A drone's battery is released by a button on each flank. Behind the button, a flat tongue slides through a slot in the hull, and rain must not follow it in.

- The tongue is 31 × 5 mm with square corners, and moves 2 mm along its length.
- The slot in the hull is 31.6 × 5.6 mm, centred on the tongue.
- Inside, a guide ends 2.0 mm from the hull's wall. Its flat end face is at least 1.4 mm wide all round a mouth of 31.4 × 5.4 mm.
- A spring returns the tongue with about 5 N; the seal must not hold it back.
- The hull's wall is plastic, only 1.3 mm thick round the slot. Another seal just above relies on it not bowing outward.
- −20 to +50 °C, rain.
- 600 a year.

The seal has to fill a 2.0 mm gap and touch a moving tongue, while pushing on almost nothing. I take a flat collar of extra-soft closed-cell foam, 3 mm thick, so the gap squeezes it by a third.

Its opening is 30.2 × 4.2 mm, 0.4 mm inside the tongue on every side. The guide's mouth lets the tongue shift 0.2 mm to any side, and 0.2 mm of foam then still bears opposite. With an opening only 0.1 mm inside the tongue, a gap of 0.1 mm could open there. Outside it measures 36.8 × 10.8 mm, so it covers the hull's wall for 2.6 mm round the slot.

The area is about 270 mm², of which 220 mm² presses on the wall; the rest lies over the slot. At an estimated 20 kPa the collar pushes the wall with at most 5 N. Firmer foam would push harder and open the seal above, so softness matters more here than wear.

The guide and the wall grip the foam from 0.3 mm outside the tongue, so it gives mostly in the 1.3 mm or so nearest the tongue. Pressed back there by 0.4 mm, again about a third, it bears on the tongue at an estimated 20 kPa. Over 72 × 2 mm that is 3 N, so even with a friction coefficient of 1 the spring has 2 N left.

The outline is cut by laser from sheet. It needs no die, and a change in squeeze only means another sheet.

The part in FreeCAD (millimetres):

```python
"""Latch seal. A collar of extra-soft foam round the latch's tongue, squeezed by a third between the tongue's guide and the hull.

Drawn flat and unsqueezed: the tongue slides along z, and its centre is at x = 47.5, y = 47.5.
"""

import FreeCAD as App
import Part
from FreeCAD import Vector

HOOK_Y = (38, 57)
LATCH_Y = sum(HOOK_Y) / 2
LATCH_Z = (45, 50)
TONGUE_HALF = 15.5
COLLAR_T = 3
COLLAR_GRIP = 0.4  # the opening's size inside the tongue, on every side; the guide lets the tongue shift by 0.2


def tongue_section(grow=0):
    length = 2 * (TONGUE_HALF + grow)
    width = LATCH_Z[1] - LATCH_Z[0] + 2 * grow
    return Part.makePlane(length, width, Vector(LATCH_Y - TONGUE_HALF - grow, LATCH_Z[0] - grow, 0))


thickness = Vector(0, 0, COLLAR_T)
collar = tongue_section(COLLAR_T - 0.1).extrude(thickness)
opening = tongue_section(-COLLAR_GRIP).extrude(thickness)

result = collar.cut(opening)
Part.show(result)
```
